A linear actuator that bends a performer's knee stands beside the leg links, and this pin holds one of its eyes from one side only. The pin is fixed in an 11 mm hole through a 10 mm aluminium plate, with 20 mm free behind. The eye has a 10 mm bore, is 16 mm wide, and its near face lies 39 mm above the plate so that the actuator's body clears it. The eye pushes and pulls square to the pin with up to 875 N. In an emergency a helper must take the actuator off by hand, without tools. Eight pins a year are needed, for indoor use.

The load acts at the eye's middle, 47 mm above the plate, so the foot has to resist 875 × 0.047 = 41 Nm. I turn the pin from 24 mm hexagon bar: the hexagon left between the ends is both a broad foot and a grip for the spanner.

To keep that foot from lifting at one edge, the nut must clamp with about 12 kN. That is 200 MPa in an M10 thread, too near the yield of mild steel, so the material is 42CrMo4, zinc-plated.

The M10 tail is plain for its first 7 mm and the thread runs out inside the plate. No undercut weakens the loaded corner. The tail ends 25 mm below the foot, with room for a washer and a self-locking nut.

The journal is 9.95 mm in diameter and starts 39 mm up. A 2.3 mm cross hole at 58.2 mm takes an R-clip over a washer, which a finger can pull.

CAD program (FreeCAD, mm):

```python
"""Actuator pin."""

import math
import FreeCAD as App
import Part
from FreeCAD import Vector

PITCH = {3: 0.5, 4: 0.7, 5: 0.8, 6: 1, 8: 1.25, 10: 1.5, 12: 1.75, 24: 3}  # ISO metric coarse
WASHER = {4: (4.3, 9, 0.8), 5: (5.3, 10, 1), 6: (6.4, 12, 1.6), 8: (8.4, 16, 1.6), 10: (10.5, 20, 2), 12: (13, 24, 2.5)}  # ISO 7089: bore, outside, thickness
THICK = 10
PILOT_PLAY = 0.05
LEAD_IN = 0.5


class RAM:
    eye = 10
    width = 16


class PIN:
    height = 39
    flats = 24
    thread = 10
    grip = THICK
    bore = RAM.eye
    eye = RAM.width
    wire = 2


EYE_PLAY, CLIP_PLAY = 0.2, 0.3
NYLOC = {4: (7, 3.2, 5), 5: (8, 4.7, 6.2), 8: (13, 6.8, 9.2), 10: (16, 8.4, 11.4), 12: (18, 10.8, 14.4)}  # across flats, hexagon's height, height


def half_section(points):
    """The section (r, z) of a turned piece."""
    corners = [Vector(r, 0, z) for r, z in points]
    return Part.Face(Part.makePolygon(corners + corners[:1]))


def rod(a, b, d):
    a, b = Vector(*a), Vector(*b)
    return Part.makeCylinder(d / 2, (b - a).Length, a, b - a)


def clip_level(pin):
    """The R-clip's middle, over the eye and a washer."""
    return pin.height + pin.eye + EYE_PLAY + WASHER[pin.bore][2] + pin.wire / 2


def pin_ends(pin):
    """The tail's end, past its washer and nut, and the journal's."""
    return -round(pin.grip + WASHER[pin.thread][2] + NYLOC[pin.thread][2] + 2), round(clip_level(pin) + pin.wire + 2)


def hexagon_chamfer(pin, face, way):
    rise = 0.1 * pin.flats
    return [(pin.flats / 2 - LEAD_IN, face), (pin.flats / 2 + rise, face + way * rise * 0.6)]


def pin_journal(pin):
    """From the clip's end to the stand-off."""
    r, end = (pin.bore - PILOT_PLAY) / 2, pin_ends(pin)[1]
    return [(r - 1, end), (r, end - 1), (r, pin.height), *hexagon_chamfer(pin, pin.height, -1)]


def pin_tail(pin):
    """From the thread's end to the stand-off: no undercut, for the thread runs out on the plain shank, inside the plate."""
    r, lead, end = pin.thread / 2, 0.8 * PITCH[pin.thread], pin_ends(pin)[0]
    return [(r - lead, end), (r, end + lead), (r, -0.4), (r + 0.4, 0), *hexagon_chamfer(pin, 0, 1)]


pin = PIN

low, high = pin_ends(pin)
corner = pin.flats / 2 / math.cos(math.pi / 6)
corners = [Vector(corner * math.cos(i * math.pi / 3), corner * math.sin(i * math.pi / 3), low) for i in range(6)]
hexagon = Part.Face(Part.makePolygon(corners + corners[:1])).extrude(Vector(0, 0, high - low))
section = half_section([(0, high), *pin_journal(pin), *pin_tail(pin)[::-1], (0, low)])
turned = section.revolve(Vector(0, 0, 0), Vector(0, 0, 1), 360)
p = hexagon.common(turned)
p = p.cut(rod((-pin.bore, 0, clip_level(pin)), (pin.bore, 0, clip_level(pin)), pin.wire + CLIP_PLAY))

result = p.removeSplitter()
Part.show(result)
```
